A steel lifting screw rises out of a hollow post. Your part guides its lower end in the post's bore, and is also the jack's top stop.

The bore is 40.3 ± 0.2 mm as drawn, and passes a 40 mm plug after welding. Below its thread the screw has a shoulder, then a 28 mm spigot 33 mm long, with 6 mm cross holes 11 and 25 mm below the shoulder for pins 36 mm long. With the jack down, the shoulder is 42 mm above a rough floor. It must be stopped after 305 mm of lift, where it comes level with the lower end of a fixed bush. The screw's 36 mm thread runs through this bush, which is 36.1 mm inside and 39.9 mm outside.

At that height a push along the pipe puts about 550 N m on the screw at the bush's top edge, 43 mm above the shoulder. A hand turning on against the stop can load it with 8.9 kN. The bore is greased. Yearly quantity: 1,200.

The sleeve slides in a steel tube that is never bored, so it is turned from CuSn12, which runs on greased steel without seizing. At 39.9 mm outside it still clears the 40 mm plug size by 0.1 mm; any smaller, and the screw would lean more.

Its top lies against the screw's shoulder, so it meets the bush after exactly 305 mm. It is 34 mm long. With the bush that makes a 77 mm guide, and the side force is 550 N m / 77 mm = 7 kN, or 5 MPa averaged over the sleeve and more at its lower edge. A longer sleeve would guide better, but this one already comes within 8 mm of the floor.

The stop's 8.9 kN tries to push the sleeve off the spigot. Two 6 mm pins hold it, bearing on the bronze with 93 MPa. One pin would double that, past the bronze's yield. The 28.05 mm bore slips over the spigot, and the edges are chamfered 0.5 mm.

The part in CadQuery (millimetres):

```python
"""Guide sleeve, from its lower end up; the screw's shoulder lies on its top, at z = 34."""

import cadquery as cq

EDGE = 0.5
POST_D = 48.3
POST_WALL = 4
POST_TOP = 376
POST_BORE = POST_D - 2 * POST_WALL
STROKE = 305
SCREW_Z = 8
SPIGOT_D = 28
BUSH_IN = 29
SLEEVE_D, SLEEVE_L, SLEEVE_PIN = POST_BORE - 0.4, POST_TOP - BUSH_IN - SCREW_Z - STROKE, 6
SLEEVE_PINS = (9, 23)  # heights of the two pins, which take the 8.9 kN at the top stop
SLEEVE_BORE = SPIGOT_D + 0.05

pins = (
    cq.Workplane("XZ")
    .pushPoints([(0, z) for z in SLEEVE_PINS])
    .circle(SLEEVE_PIN / 2)
    .extrude(POST_D / 2, both=True)
)

sleeve = (
    cq.Workplane("XY")
    .circle(SLEEVE_D / 2)
    .circle(SLEEVE_BORE / 2)
    .extrude(SLEEVE_L)
    .faces("<Z or >Z")
    .edges()
    .chamfer(EDGE)
    .cut(pins)
)

result = sleeve
```
